- Job: close an opening in a kiosk's work deck from below, so that dropped paper can't fall into the knife drive underneath.
- Positions count from the cabinet's front corner, heights from the deck's top.
- The opening runs from x 332 to 563 and y 445 to 652. The steel deck is 3 mm thick, so its underside lies at z −3.
- The highest part of the knife drive below reaches z −65.
- Paper scraps, a dropped 1 kg book and a wiping hand are its only loads.
- It becomes part of the coated steel frame and is never removed.
- Twelve a year.

A shallow open box does the job. I fold it from 1.5 mm DC01, which is stiff enough for a book and a hand and welds well to the deck.

The inside measures 231 × 207 mm, the same as the opening. The walls therefore continue the deck's cut edges and leave no ledge to catch paper. Their tops end at z −3, against the deck's underside, where they are welded.

The floor's underside lies at z −45. That leaves 20 mm above the knife drive.

One laser-cut blank has four flanges, folded up with a 1.5 mm inside radius. Neighbouring walls leave a gap of about 0.4 mm at the corners, so they don't collide in the press brake. There are no screw holes.

CAD program (OpenSCAD, mm):

```openscad
// Recess tray.

$fn = 96;
eps = 0.01;

DECK_T = 3;
PANEL_T = 1.5;
RECESS = [[332, 563], [445, 652]];
RECESS_DEPTH = 45;
CORNER_GAP = 0.3;

module block(xs, ys, zs) {
    translate([xs[0], ys[0], zs[0]])
        cube([xs[1] - xs[0], ys[1] - ys[0], zs[1] - zs[0]]);
}

// An upright outline with a flat top and its two bottom corners rounded.
module cup(us, bottom, top, r) {
    step = 360 / $fn;
    polygon([
        [us[0], top],
        for (a = [180 : step : 270])
            [us[0] + r + r * cos(a), bottom + r + r * sin(a)],
        for (a = [270 : step : 360])
            [us[1] - r + r * cos(a), bottom + r + r * sin(a)],
        [us[1], top]
    ]);
}

// Section of a sheet of thickness t, folded up at both ends.
module folded(us, at, t) {
    difference() {
        cup(us, at, at + 3 * t, 2 * t);
        cup([us[0] + t, us[1] - t], at + t, at + 3 * t + eps, t);
    }
}

// A level sheet, whose outer face lies at at, with four flanges of that depth.
module tray(us, vs, at, depth, t) {
    flat_u = [us[0] + 2 * t, us[1] - 2 * t];
    flat_v = [vs[0] + 2 * t, vs[1] - 2 * t];
    reach = t - CORNER_GAP;
    zs = [at + 2 * t, at + depth];

    // folds and flanges on the x sides
    translate([0, flat_v[1], 0])
        rotate([90, 0, 0])
            linear_extrude(flat_v[1] - flat_v[0])
                folded(us, at, t);
    for (x = [us[0], us[1] - t])
        block([x, x + t], [flat_v[0] - reach, flat_v[1] + reach], zs);

    // folds and flanges on the y sides
    translate([flat_u[0], 0, 0])
        rotate([90, 0, 90])
            linear_extrude(flat_u[1] - flat_u[0])
                folded(vs, at, t);
    for (y = [vs[0], vs[1] - t])
        block([flat_u[0] - reach, flat_u[1] + reach], [y, y + t], zs);
}

module recess_tray() {
    spans = [for (s = RECESS) [s[0] - PANEL_T, s[1] + PANEL_T]];
    tray(spans[0], spans[1], -RECESS_DEPTH, RECESS_DEPTH - DECK_T, PANEL_T);
}

recess_tray();
```
